- Covers the control electronics of a teaching machine and lets students see them.
- Datum: centre of the box's underside, y to the back.
- The tray below has an outline of 186 × 140 with corners of 5, and a rim at height 30. Inside the rim a lip, 2.1 in from the outline, rises 6.
- On the lip stand three 45° barbs, 20 long and 1.05 proud, at height 33.5: in the middle of both ends, and at x 46.5 in front. The lid must snap over them and come off by hand tool: a notch in the rim at y 36 of each end, 12 wide, 2 high and 1.6 deep, lets a screwdriver under it.
- A Ø6 lead passes the back wall at x 76 with its centre at 27.5, so it stands 0.5 above the rim.
- The middle 160 of the tray's back wall ends at 27.5 and has no lip. A clamp bar covers the gap from behind, 174 long, up to height 35.5 and 0.25 off the outline, so the lid may not stand out there.
- Window: a transparent pane 164 × 90 × 2, bent about the y direction to an outer radius of 437.
- Number needed: five a year.

The bent pane decides the shape: the roof takes the same radius, so pane and roof lie flush. It rises from 68 at the ends to 78 in the middle. PA12 printed from powder gives the arch, the rebate and the undercut snap grooves without tools.

The walls are 3.2. The roof is 4.4 thick, because the rebate takes 2 of it and a ledge 2.4 thick must remain to glue the pane on. The ledge is 4.25 wide all round, of which the pane covers 4, and leaves a view of 156 × 82. The rebate has 0.25 of play on each side.

At the foot the wall thins to a skirt of 1.85, which clears the tray's lip by 0.25. The grooves for the barbs leave 0.95 of it; that is the lid's thinnest place, and it flexes when the lid snaps. A notch 6.5 wide and 0.75 high clears the thick lead. A shallow crease follows the arch along front and back.

The part in CadQuery (millimetres):

```python
"""Box lid."""

import cadquery as cq

box_l, box_w, box_h, box_crown, box_corner, box_wall = 186, 140, 68, 10, 5, 3.2
tray_h, lip_t, lip_h, lip_play, roof_t = 30, 1.1, 6, 0.25, 4.4
barb, barb_land, barb_l, barb_z = 0.8, 0.6, 20, 33.5  # both flanks at 45 degrees
crease_drop = 14
trim_depth = 0.6
window_l, window_w, window_t, window_ledge = 164, 90, 2, 4
arch_r = (box_l**2 / 4 + box_crown**2) / (2 * box_crown)
arch_z = box_h + box_crown - arch_r
notch_count = 20
notch_pitch = 8
notch_play = 0.5
notch_xs = [((notch_count - 1) / 2 - k) * notch_pitch for k in range(notch_count)]
notch_of = {"stop": 0, 2: 1, 3: 2, 4: 3, "coils": 4, 5: 16, "inlet": 17, 1: 18, 6: 19}  # the notch that each lead takes; "stop" is the Ø6 lead
lead_z = 27.5
stop_d = 6
UP = (True, True, False)


def arch(drop, length, width):
    """What lies under the box's arched top, lowered by drop, as a bar of this plan."""
    bar = cq.Workplane("XZ", origin=(0, 0, arch_z)).circle(arch_r - drop).extrude(width / 2, both=True)
    return bar.intersect(cq.Workplane().box(length, width, 2 * box_h, centered=UP))


def box_outline(inset, z=0):
    outline = cq.Sketch().rect(box_l - 2 * inset, box_w - 2 * inset).vertices().fillet(box_corner - inset)
    return cq.Workplane(origin=(0, 0, z)).placeSketch(outline)


lip_inset = box_wall - lip_t
barb_places = [(box_l / 2, 0, 0), (-box_l / 2, 0, 180), (box_l / 4, -box_w / 2, -90)]


def barb_bar(place, high, length):
    x, y, a = place
    return (
        cq.Workplane("XZ")
        .polyline([(0, -high - barb_land / 2), (high, -barb_land / 2), (high, barb_land / 2), (0, high + barb_land / 2)])
        .close()
        .extrude(length / 2, both=True)
        .translate((-lip_inset, 0, 0))
        .rotate((0, 0, 0), (0, 0, 1), a)
        .translate((x, y, barb_z))
    )


lid = (
    box_outline(0, tray_h)
    .extrude(box_h)
    .intersect(arch(0, 2 * box_l, 2 * box_w))
    .faces(">Z")
    .edges()
    .fillet(3)
    .cut(arch(roof_t, box_l - 2 * box_wall, box_w - 2 * box_wall))
    .cut(box_outline(lip_inset - lip_play, tray_h).extrude(lip_h + lip_play))
)
for place in barb_places:
    lid = lid.cut(barb_bar(place, barb + lip_play + 0.1, barb_l + 1))

# a notch in the back wall's foot clears the Ø6 lead
lid = lid.cut(
    cq.Workplane(origin=(notch_xs[notch_of["stop"]], (box_w - box_wall) / 2, lead_z))
    .box(stop_d + notch_play, box_wall, stop_d + notch_play)
)

# the crease that follows the arch along the front and the back
crease = (
    arch(crease_drop, box_l - 2 * box_corner, 2 * box_w)
    .cut(arch(crease_drop + 2 * trim_depth, box_l, 2 * box_w))
    .cut(cq.Workplane().box(box_l, box_w - 2 * trim_depth, 2 * box_h, centered=UP))
)
lid = lid.cut(crease)

# rebate for the window
rebate = (
    cq.Workplane()
    .box(window_l + 2 * lip_play, window_w + 2 * lip_play, 2 * box_h, centered=UP)
    .cut(arch(window_t, box_l, box_w))
)
lid = lid.cut(rebate)
lid = lid.cut(cq.Workplane().box(window_l - 2 * window_ledge, window_w - 2 * window_ledge, 2 * box_h, centered=UP))

result = lid
```
